Two upright pins stop a pneumatic lift table from turning, and 3,000 are needed a year. Each stands on a flat 18 mm pad (the datum) with a 12 mm H7 hole through it, and is pulled down by an M8 × 1 round nut from below, whose outer face lies 10.9 mm under the datum and whose hub reaches up the hole to 3 mm under it. A PTFE-lined bush, 8 mm long with a bore of 9.99 to 10.06 mm, slides along the pin; its lower end travels from 20 to 50 mm above the datum. Below the bush the moving part leaves a 19 mm round space, and its roof comes down to 60.5 mm. The side load at the bush reaches 441 N, and total play must not exceed 0.12 mm.

Bending governs this pin: at full travel the bush's middle is 54 mm above the pad. A 17 mm collar fills the free space up to 18.5 mm, 1.5 mm short of the bush, and cuts the bending length to 35.5 mm. At the 9.5 mm relief above the collar, stress is 441 × 35.5 / 84 = 186 MPa, well within quenched and tempered 42CrMo4.

The pin is turned, then ground. The relief lets the grinding wheel run out. The shank is ground to 9.93 mm and chromed to about 9.95, which gives 0.04 to 0.11 mm of play in the bush and a hard sliding face. It keeps full diameter up to 58 mm, the bush's highest point.

A ground pilot of 11.98 mm, 2.5 mm long, places the pin in its hole, so the thread needn't. Two flats, 14 mm apart, hold it while the nut is tightened.

The part in FreeCAD (millimetres):

```python
"""Guide pin. Its collar bears at z = 0; the pilot and the M8 x 1 stud point down."""

from math import radians, tan

import FreeCAD as App
import Part
from FreeCAD import Vector

STROKE = 30
EDGE = 0.5
SMALL_EDGE = 0.3
DRILL_POINT = 140
CENTRE_POINT = 60
PLATE_T = 8
CLOSED_HEIGHT = 78
TABLE_REGISTER_DEPTH = 1.5  # recess in the table plate; its floor is the roof over the pin
PAD_H = 3  # height of the pin's pad above the base plate
PIN_D = 10
PIN_PLAY = 0.07  # as ground, under the nominal 10; when chromed, the pin has 0.04 to 0.11 in the pressed bush
PIN_RELIEF_D = 9.5  # run-out for the grinding wheel
PIN_CENTRE_D = 4
COLLAR_D = 17  # stiffens the pin as far up as the bush allows
COLLAR_FLATS = 14
COLLAR_FLATS_L = 8
PILOT_D = 12  # ground, in a bored H7 hole
PILOT_PLAY = 0.02  # anodising takes 0.01 of it
PILOT_L = 2.5
PIN_LEAD = 1
STUD_D = 8
STUD_SUNK = 0.2
STUD_CHAMFER = 0.8
STUD_RELIEF_D = 6.6
RELIEF_W = 1.5
PIN_BUSH_L = 8  # short, so that tilt does not cock it
CLEAR_ROOM = 1.5  # over the pin and its collar, which are never struck


def point_length(diameter, point=DRILL_POINT):
    return diameter / 2 * tan(radians(90 - point / 2))


TABLE_Z = CLOSED_HEIGHT - PLATE_T
SLEEVE_TOP_Z = TABLE_Z + TABLE_REGISTER_DEPTH
PAD_Z = PLATE_T + PAD_H
STUD_L = PAD_Z - STUD_SUNK
PIN_L = SLEEVE_TOP_Z - CLEAR_ROOM - PAD_Z
PIN_BUSH_Z = PAD_Z + PIN_L - PIN_LEAD - STROKE - PIN_BUSH_L
COLLAR_L = PIN_BUSH_Z - CLEAR_ROOM - PAD_Z

pin_r, stud_r, pilot_r, collar_r = (PIN_D - PIN_PLAY) / 2, STUD_D / 2, (PILOT_D - PILOT_PLAY) / 2, COLLAR_D / 2
stud_relief_r, pin_relief_r = STUD_RELIEF_D / 2, PIN_RELIEF_D / 2
profile = [
    (0, -STUD_L), (stud_r - STUD_CHAMFER, -STUD_L), (stud_r, STUD_CHAMFER - STUD_L),
    (stud_r, -PILOT_L - RELIEF_W), (stud_relief_r, -PILOT_L - RELIEF_W), (stud_relief_r, -PILOT_L),
    (pilot_r - SMALL_EDGE, -PILOT_L), (pilot_r, SMALL_EDGE - PILOT_L), (pilot_r, 0),
    (collar_r - SMALL_EDGE, 0), (collar_r, SMALL_EDGE), (collar_r, COLLAR_L - SMALL_EDGE), (collar_r - SMALL_EDGE, COLLAR_L),
    (pin_relief_r, COLLAR_L), (pin_relief_r, COLLAR_L + RELIEF_W), (pin_r, COLLAR_L + RELIEF_W),
    (pin_r, PIN_L - PIN_LEAD), (pin_r - EDGE, PIN_L), (0, PIN_L), (0, -STUD_L),
]
outline = Part.makePolygon([Vector(x, 0, z) for x, z in profile])
pin = Part.Face(outline).revolve(Vector(0, 0, 0), Vector(0, 0, 1), 360)

# Two flats hold the pin while its nut is tightened; the tip has a 60 degree centre
for x in (COLLAR_FLATS / 2, -COLLAR_FLATS / 2 - COLLAR_D):
    corner = Vector(x, -COLLAR_D / 2, (COLLAR_L - COLLAR_FLATS_L) / 2)
    pin = pin.cut(Part.makeBox(COLLAR_D, COLLAR_D, COLLAR_FLATS_L, corner))
centre_l = point_length(PIN_CENTRE_D, CENTRE_POINT)
pin = pin.cut(Part.makeCone(0, PIN_CENTRE_D / 2, centre_l, Vector(0, 0, PIN_L - centre_l)))

result = pin
Part.show(result)
```
